This part takes the torque from a track gearmotor out to the drive wheel of a robot, and closes the wheel's hub against mud and water. The wheel has its own bearings, so the part carries no weight.

Measure inward from the wheel's outer hub face. The hub has a recess 68 mm in diameter and 2 mm deep, with six M5 threads on a 57 mm circle. A fixed hollow axle with an 18 mm bore lies from 4 to 69 mm. Behind it a lip seal for a 17 mm shaft sits from 69 to 73 mm. The gearmotor's socket is 13.06 mm square, from 80 to 100 mm.

Outward, nothing may stand more than 7 mm proud, which is the track's edge. Torque is 45 N m, 90 at peak, both ways. Quantity: 240 a year.

I make shaft and hub cap as one turned piece, so there is no joint between them to work loose or leak. The cap's seam on the wheel has no gasket, so it is bedded in flange sealant.

The seal sets the shaft at 17 mm, with 0.5 mm all round in the hollow axle. The inner end is milled to a 13 mm square, 19 mm long, of which 17 mm lies in the socket. It stops 5 mm short of the seal, and the cone behind it 2.1 mm short, so the lip runs on a full round. The square is the weakest section. It sees at most the shear of a 13 mm round, 16 x 90 N m / (π x 13³ mm³) or about 209 MPa, so the material is 42CrMo4.

The shaft goes in through the seal. A square milled on the full 17 mm would cut the lip, with its corners and with the sharp steps, 2 mm high, in which its flats end. So the end is turned to 14.9 mm over the 19 mm of the square, with a smooth 20° cone, 2.9 mm long, from there up to 17 mm. That leaves flats 7.3 mm wide, which press at up to about 300 MPa. A steel socket takes that, so I ask for one in the gearmotor's order.

The cap is 5 mm thick. It sinks 2 mm into the wheel's recess, which centres it, and stands 3 mm proud. With M5 button heads the whole reaches under 6 mm, inside the track's edge. Six screws on the 57 mm circle carry 90 / 0.0285 / 6 = 526 N each by friction. The outer face also has a shallow 36 mm recess and a ring of small blind holes.

CAD program (CadQuery, mm):

```python
"""Wheel shaft. z runs outward, and the wheel's outer hub face lies at z = 193."""

from math import radians, tan
import cadquery as cq

GEARMOTOR_Z = 110
SQUARE = 13
SHAFT_SEAL = (17, 25, 4)
SEAL_LEAD = (14.9, 20)  # the end that passes the lip seal: its diameter, and the angle of the smooth cone up to the shaft
CAP_Z = (191, 196)
CAP_D = 68
CAP_CIRCLE = 57
CAP_RECESS = 36
CLEAR = {3: 3.4, 4: 4.5, 5: 5.5, 6: 6.6, 8: 9}
LEAD_IN = 0.5

r, z = SEAL_LEAD[0] / 2, GEARMOTOR_Z + 5
shaft_r = SHAFT_SEAL[0] / 2
cap_r = (CAP_D - 0.04) / 2

part = (
    cq.Workplane("XZ")
    .polyline([
        (0, 96),
        (r - LEAD_IN, 96),
        (r, 96 + LEAD_IN),
        (r, z),
        (shaft_r, z + (shaft_r - r) / tan(radians(SEAL_LEAD[1]))),  # the cone
        (shaft_r, CAP_Z[0]),
        (cap_r - LEAD_IN, CAP_Z[0]),
        (cap_r, CAP_Z[0] + LEAD_IN),
        (cap_r, CAP_Z[1] - LEAD_IN),
        (cap_r - LEAD_IN, CAP_Z[1]),
        (0, CAP_Z[1]),
    ])
    .close()
    .revolve(360, (0, 0), (0, 1))
)

around_square = (
    cq.Workplane("XY", origin=(0, 0, 96))
    .circle(10)
    .rect(SQUARE, SQUARE)
    .extrude(z - 96)
)

result = (
    part.cut(around_square)
    .faces(">Z")
    .workplane(origin=(0, 0, CAP_Z[1]))
    .hole(CAP_RECESS, 1)
    .polarArray(CAP_CIRCLE / 2, 0, 360, 6)
    .hole(CLEAR[5], CAP_Z[1] - CAP_Z[0])
    .polarArray(28 / 2, 0, 360, 8)
    .hole(4.5, 3)
)
```
